- Closes the gap round a robot's fixed camera head while the deck about it rises 60 mm, so that no hand or dirt gets in.
- Datum: the robot's centre line, the drive axle (y forward is negative) and the floor.
- Deck: a notch open to the front, 276 mm wide, rear wall at y = −282. The upper edge to fix to is at z = 253, lowered.
- Head: 214 mm wide, rear at y = −310, fixed.
- Shelf under the head: top at z = 211; ±88 mm wide from y = −273 to −307, ±113 from there to −356.
- Two 3.4 mm camera leads cross at the middle of the rear, at z = 216.
- Many lifts a day at 0 to 40 °C, indoors.
- Yearly number: 800.

Lowered, the folds have 36 mm of height, and raised they must span 96. I use three folds that reach from 4 to 20 mm in from the notch's walls. Their slopes add up to about 106 mm, so the rubber unfolds at full lift and isn't stretched along its sides.

The plan is a U, open at the front like the notch. The folds' inner edges keep over 4 mm from the head behind it and over 7 mm beside it.

It is moulded in EPDM, which stands ageing in air and stays supple in the cold. The folds are about 1.2 mm thick, and 1.0 mm in the topmost slope, thin enough to bend easily. The core can leave through the open front, which keeps the mould simple.

An upright collar, 5 mm high and 3.4 mm thick, fits against the notch's walls, and a flat flange turns inward on the shelf to be bonded there. At the rear the leads pass through a plug 20 mm wide, 9 mm high and 20 mm deep, moulded in one with the folds and bonded to the shelf with the flange. It ends 3 mm from the head. A plain opening of that width and height would be open round the leads, and because it would cut through about 22 mm of folded rubber, it would gape to about 20 mm high at full lift, enough for a fingertip. The 84 mm of folded rubber above the plug must span 89 mm at full lift, so it stretches by about 6%, which EPDM bears easily.

The plug's two holes are 3 mm wide and grip the 3.4 mm leads. Each hole is slit down to the underside with a blade after moulding, and the leads are pressed in from there before the bellows is bonded to the shelf. To change a lead, the flange must be peeled off the shelf at the rear and bonded again.

CAD program (CadQuery, mm):

```python
"""Bellows. Closes the gap between the camera head's shelf and the rising deck."""

import math
import cadquery as cq

DECK_TOP = 255
NOTCH_X = 138
NOTCH_Y = 282
PINCH = 25
MAT_T = 2
HEAD_Z = 211
SHELF_Y = 356
SHELF_REAR = NOTCH_Y + PINCH
BELLOWS_IN, BELLOWS_OUT, BELLOWS_FOLDS, BELLOWS_T = 20, 4, 3, 1.2  # folds, measured from the notch's walls
BELLOWS_FOOT = 98  # inner edge of the flange that lies on the shelf
LEAD_XS, LEAD_Z = (-4, 0), 216  # where the cameras' leads cross the bellows' rear
PLUG_W, PLUG_L, PLUG_HOLE = 20, 20, 3  # the plug round the leads, whose holes are 0.4 tighter than they are


def slab(x0, x1, y0, y1, z0, z1):
    return cq.Workplane("XY", origin=(x0, y0, z0)).box(x1 - x0, y1 - y0, z1 - z0, centered=False)


def outline(z, x, y0, y1, r=4):
    """A wire at height z, from -x to x and y0 to y1, with its corners at y1 rounded."""
    return (
        cq.Workplane("XY", origin=(0, 0, z))
        .moveTo(x, y0)
        .lineTo(x, y1 - r)
        .tangentArcPoint((-r, r))
        .lineTo(r - x, y1)
        .tangentArcPoint((-r, -r))
        .lineTo(-x, y0)
        .close()
        .val()
    )


def pleats(inside):
    """The bellows as a solid block, or the room inside it. Rows are (z, distance from the notch's walls)."""
    foot, collar, top = HEAD_Z + BELLOWS_T, DECK_TOP - MAT_T - 5, DECK_TOP - MAT_T
    step = (collar - foot) / (2 * BELLOWS_FOLDS)
    across = inside * BELLOWS_T * math.hypot(step, BELLOWS_IN - BELLOWS_OUT) / step
    folds = [(foot + k * step, (BELLOWS_IN if k % 2 else BELLOWS_OUT) + across) for k in range(2 * BELLOWS_FOLDS)]
    rows = {HEAD_Z + inside * BELLOWS_T: folds[0][1], **dict(folds), collar: across, top + inside: across}.items()
    wires = [outline(z, NOTCH_X - d, -SHELF_Y - inside, -NOTCH_Y - d) for z, d in rows]
    return cq.Workplane(obj=cq.Solid.makeLoft(wires, True))


plug = slab(-PLUG_W / 2, PLUG_W / 2, -SHELF_REAR, PLUG_L - SHELF_REAR, HEAD_Z, LEAD_Z + 4)  # holds the folds down round the cameras' leads
leads = (
    cq.Workplane("XZ", origin=(0, PLUG_L / 2 - SHELF_REAR, 0))
    .pushPoints([(x, LEAD_Z) for x in LEAD_XS])
    .circle(PLUG_HOLE / 2)
    .extrude(PLUG_L / 2 + 1, both=True)  # slit down to the underside with a blade after moulding
)

result = (
    pleats(0)
    .cut(pleats(1))
    .cut(slab(-BELLOWS_FOOT, BELLOWS_FOOT, -SHELF_Y, -SHELF_REAR, HEAD_Z, HEAD_Z + BELLOWS_T))
    .union(plug)
    .cut(leads)
)
```
